- Pulls the spring piston of a balancer that relieves a robot's lower arm.
- Lower end: sits on the piston, which one M16 bolt draws against it, 28 mm into the rod.
- Upper end: carries the eye, held by an M16 stud that reaches 27 mm into the rod. From seat to seat it is 537 mm.
- In between it slides 262 mm through a dry bush and a wiper, both bought to suit the rod.
- Around it lie a polyurethane buffer and then a spring of 75 mm inside diameter.
- Loads: always in tension; 5.9 kN from the springs, and 65 kN more when the buffer stops the arm.
- The upper part comes out into dust and coolant on every stroke.
- 400 a year.

Since the rod is only ever pulled, it need not resist buckling, and its threaded ends decide the diameter. At 30 mm, an M16 thread leaves π/4 × (30² − 16²) = 506 mm². The worst pull of 71 kN makes 140 MPa there, which C45 bears without heat treatment.

The bolt and the stud are the weaker links: 71,000 / 157 = 452 MPa on the M16 stress area. They have to be of a high strength grade.

The rod is a plain cylinder, sawn from bar, faced square to 537 mm, and tapped 32 mm deep at both ends. There is no shoulder or thread outside, so bush and wiper slide on from either end, and it can be ground over its full length.

The wiper's lip is 29.6 mm wide when free, so a square end of 30 mm would meet it with a sharp edge, and cut it as the rod is pushed through. Both ends therefore have a chamfer 3 mm long at 20° to the axis, with its edges rounded to 0.5 mm. It starts at 27.8 mm, and so enters the lip with 0.9 mm to spare all round.

The bush has no oil and the surface meets scale and coolant, so it is hard-chromed, 15 µm thick.

CAD program (CadQuery, mm):

```python
"""Balancer rod. It stands along z; z = 0 is the balancer's lower pivot with the lower arm upright, so the rod's lower end lies at z = 100."""

import cadquery as cq

ARM = 1000  # the lower arm, from shoulder to elbow
THREAD_D, THREAD_DEPTH = 16, 32
PITCH = 2
TAP_DRILL = 14
POINT = 0.3  # a drill's point, in diameters

ANCHOR_Z = 295
ROD_D = 30
ROD_TIP, ROD_LEAD, ROD_ROUND = 27.8, 3, 0.5  # the chamfers that open the wiper's lip: small diameter, length, and the radius of their edges
REST = ARM - ANCHOR_Z  # the balancer's length with the lower arm upright
ROD_Z = 100
ROD_END_NECK = 68
ROD_END = REST - ROD_END_NECK

rod = (
    cq.Workplane("XZ")
    .polyline([
        (0, ROD_Z),
        (ROD_TIP / 2, ROD_Z),
        (ROD_D / 2, ROD_Z + ROD_LEAD),
        (ROD_D / 2, ROD_END - ROD_LEAD),
        (ROD_TIP / 2, ROD_END),
        (0, ROD_END),
    ])
    .close()
    .revolve(360, (0, 0, 0), (0, 1, 0))
    .edges("%CIRCLE")
    .fillet(ROD_ROUND)
)

# A tapped hole, its mouth at the origin, running down
drilled = THREAD_DEPTH + 2 * PITCH  # the drill's full diameter ends here
hole = (
    cq.Workplane("XZ")
    .polyline([
        (0, -drilled - POINT * TAP_DRILL),
        (TAP_DRILL / 2, -drilled),
        (TAP_DRILL / 2, -THREAD_DEPTH),
        (THREAD_D / 2, -THREAD_DEPTH),
        (THREAD_D / 2, 0),
        (0, 0),
    ])
    .close()
    .revolve(360, (0, 0, 0), (0, 1, 0))
)

result = (
    rod
    .cut(hole.rotate((0, 0, 0), (1, 0, 0), 180).translate((0, 0, ROD_Z)))
    .cut(hole.translate((0, 0, ROD_END)))
)
```
